A plush puppy needs a shiny black nose that a child can't pull off: 90 N for 10 s, straight outward. It sits on the muzzle, and behind it the plush has an 8 mm hole. Taking the back of the nose as datum, two 1 mm plastic head shells meet on the middle plane between 3 and 5 mm further in, and close there round an opening 4.15 mm square. The face of the puppy suits a nose 14 to 18 mm wide, with nostrils. It also has to take knocks when the toy falls on its face from 850 mm. 200,000 a year.

ABS polishes well in the mould and is tough enough for falls on the face.

The shells close round a neck, so no screw or glue is needed. The neck is 4 mm square, which also stops the nose from turning. Behind it a round head of 6.7 mm can't pass the opening. With the core hole taken off, the neck has 12.3 mm² and sees 90 / 12.3 = 7.3 MPa. The head bears on the shells over about 18 mm², or 5 MPa.

Ahead of the neck a 6.8 mm stud passes through the hole in the plush and sets the depth. The neck forms an undercut, so the mould has two slides.

The visible part is 16 mm wide and stands 7.6 mm proud, with two 3.6 mm nostrils and a cleft below. A mass this thick would sink and spoil the gloss, so it is hollowed 3.2 mm deep from behind, and a 2 mm hole runs up through the stud.

The part in build123d (millimetres):

```python
"""Nose."""

import math
from functools import cache
from build123d import *

LEFT, RIGHT = 1, -1
ON_BASE = (Align.CENTER, Align.CENTER, Align.MIN)


def spine(*rows):
    """Ribs of a symmetric shape: two points of its profile, half its width, and how full it is at each point (2: round)."""
    return tuple((*r, *r, 0, 0, 2, 2) if len(r) == 2 else (*r[:4], -r[4], r[4], *r[5:]) for r in rows)


NOSE_SEAT = 3
NOSE_RIBS = spine((-8, 2), (-6.8, 4.8, -6.8, -1.6, 3.8, 2.2, 2.2), (-4.4, 6.2, -4.4, -5.2, 6.6, 2.4, 2.4), (-2, 6.7, -2, -6.8, 7.6, 2.5, 2.5),
                  (0, 6.8, 0, -6.2, 7.6, 2.5, 2.2), (2, 6.7, 2, -6.8, 7.6, 2.5, 2.5), (4.4, 6.2, 4.4, -5.2, 6.6, 2.4, 2.4),
                  (6.8, 4.8, 6.8, -1.6, 3.8, 2.2, 2.2), (8, 2))
NOSTRIL, NOSTRIL_D = (3.4, 0.3, 7.3), 3.6
CLEFT, CLEFT_D = ((0.5, 8.6), (-4.4, 6), (-6.7, -0.5)), 1.8
NOSE_STUD_D, NOSE_NECK, NOSE_BARB = 6.8, 4, -5.2
DRAFT = 1


def blend(ribs, fine):
    """Ribs at closer steps, on a smooth curve through the given ones; the first and the last close to a point."""
    count, slopes = len(ribs), [[0] * 8 for _ in ribs]
    for end, near, way in ((0, ribs[1], 0.575), (-1, ribs[-2], -0.575)):
        u, v, w = way * (near[0] - near[2]), way * (near[1] - near[3]), way * (near[5] - near[4])
        slopes[end] = [u, v, -u, -v, -w, w, 0, 0]
    for _ in range(20):
        for k in range(1, count - 1):
            slopes[k] = [(3 * (b - a) - p - q) / 4 for a, b, p, q in zip(ribs[k - 1], ribs[k + 1], slopes[k - 1], slopes[k + 1])]
    steps = [(k, i / fine) for k in range(count - 1) for i in range(fine)] + [(count - 2, 1)]
    return [[(1 + 2 * t) * (1 - t) ** 2 * a + t * (1 - t) ** 2 * p + t * t * (3 - 2 * t) * b + t * t * (t - 1) * q
             for a, b, p, q in zip(ribs[k], ribs[k + 1], slopes[k], slopes[k + 1])] for k, t in steps]


def section(rib, count, lean, pleat):
    """Points round one rib, from its first point over the +Z side to its second, and back."""
    a, b, points = Vector(rib[0], rib[1]), Vector(rib[2], rib[3]), []
    for k in range(count):
        c, s = math.cos(2 * math.pi * k / count), math.sin(2 * math.pi * k / count)
        n = (rib[6] * (1 + c) + rib[7] * (1 - c)) / 2
        r = (abs(c) ** n + abs(s) ** n) ** (-1 / n)
        along, across = c * r * (1 - lean * abs(s * r)), s * r * (1 - pleat * math.exp(-10 * c * c))
        points.append(b + (a - b) * ((1 + along) / 2) + Vector(0, 0, (rib[4] + rib[5] + (rib[5] - rib[4]) * across) / 2))
    return points


def flattened(point, flats):
    """The point, drawn toward each flat (centre, normal, radius, sharpness of its edge) and its mirror image where it lies near them."""
    moved = point
    for at, way, radius, edge in flats:
        for side in (LEFT, RIGHT):
            normal, off = Vector(*way[:2], side * way[2]), point - Vector(*at[:2], side * at[2])
            height = off.dot(normal)
            moved = moved - normal * (height * math.exp(-((off - normal * height).length / radius) ** edge - (height / 22) ** 6))
    return moved


@cache
def pillow(ribs, inset=0.0, half=False, flats=(), lean=0.0, pleat=0.0):
    """A smooth solid lofted through ribs, or what lies inset under its skin. half: only the +Z side; lean: its draft."""
    count, fine = (64, 4) if flats else (32, 3)
    rings = [[flattened(p, flats) for p in section(rib, count, lean, pleat)] for rib in blend(ribs, fine)]
    normal = lambda i, k: (rings[i][(k + 1) % count] - rings[i][k - 1]).cross(rings[i + 1][k] - rings[i - 1][k]).normalized()
    mid = len(rings) // 2
    step = inset * math.copysign(1, normal(mid, 0).dot(rings[mid][count // 2] - rings[mid][0]))
    tips = [Vertex(rings[end][0] + sum((normal(i, k) for k in range(count)), Vector()).normalized() * step) for end, i in ((0, 1), (-1, len(rings) - 2))]
    wires = []
    for i in range(1, len(rings) - 1):
        points = [p + normal(i, k) * step for k, p in enumerate(rings[i])]
        if half:
            points = points[:count // 2 + 1]
            rise, draw = Vector(0, 0, points[1].Z), (points[-1] - points[0]).normalized() * (lean * points[1].Z)
            wires.append(Wire([Edge.make_spline(points, [rise + draw, draw - rise], parameters=list(range(len(points))), scale=False)]))
        else:
            wires.append(Wire([Edge.make_spline(points, periodic=True, parameters=list(range(count + 1)))]))
    skin = Shell.make_loft([tips[0], *wires, tips[1]]).face()
    solid = Solid(Shell([skin, Face(Wire([e for e in skin.edges() if e.length > 1]))] if half else [skin]))
    return solid if solid.volume > 0 else Solid(solid.wrapped.Reversed())


def post(at, d, root, tip, draft=DRAFT):
    """A drafted boss or core pin along Z, d across at its tip."""
    length = abs(tip - root)
    plane = Plane((*at, root), z_dir=(0, 0, tip - root))
    return Solid.make_cone(d / 2 + length * math.tan(math.radians(draft)), d / 2, length, plane) if draft else Solid.make_cylinder(d / 2, length, plane)


def nose_pin():
    return post((0, 0), 2, NOSE_BARB - 1.5, 4, 0.5)


with BuildPart() as nose:
    add(pillow(NOSE_RIBS, 0, True))
    with Locations(*[(side * NOSTRIL[0], *NOSTRIL[1:]) for side in (LEFT, RIGHT)]):
        Sphere(NOSTRIL_D / 2, mode=Mode.SUBTRACT)
    with BuildLine(Plane.YZ) as cleft:
        ThreePointArc(*CLEFT)
    with BuildSketch(Plane(cleft.line @ 0, z_dir=cleft.line % 0)):
        Circle(CLEFT_D / 2)
    sweep(mode=Mode.SUBTRACT)
    with BuildSketch(Plane.XY):  # cored from behind
        with Locations((0, 0.6)):
            Ellipse(6.2, 4.9)
    extrude(amount=3.2, taper=12, mode=Mode.SUBTRACT)
    add(post((0, 0), NOSE_STUD_D, 3.5, -NOSE_SEAT + 0.1, 0.5))  # stud that passes through the plush and stops against the shells
    with Locations((0, 0, NOSE_BARB)):
        Box(NOSE_NECK, NOSE_NECK, -NOSE_BARB, align=ON_BASE)
    add(post((0, 0), NOSE_STUD_D - 0.1, NOSE_BARB, NOSE_BARB - 1.5))
    add(nose_pin(), mode=Mode.SUBTRACT)

result = nose.part
```
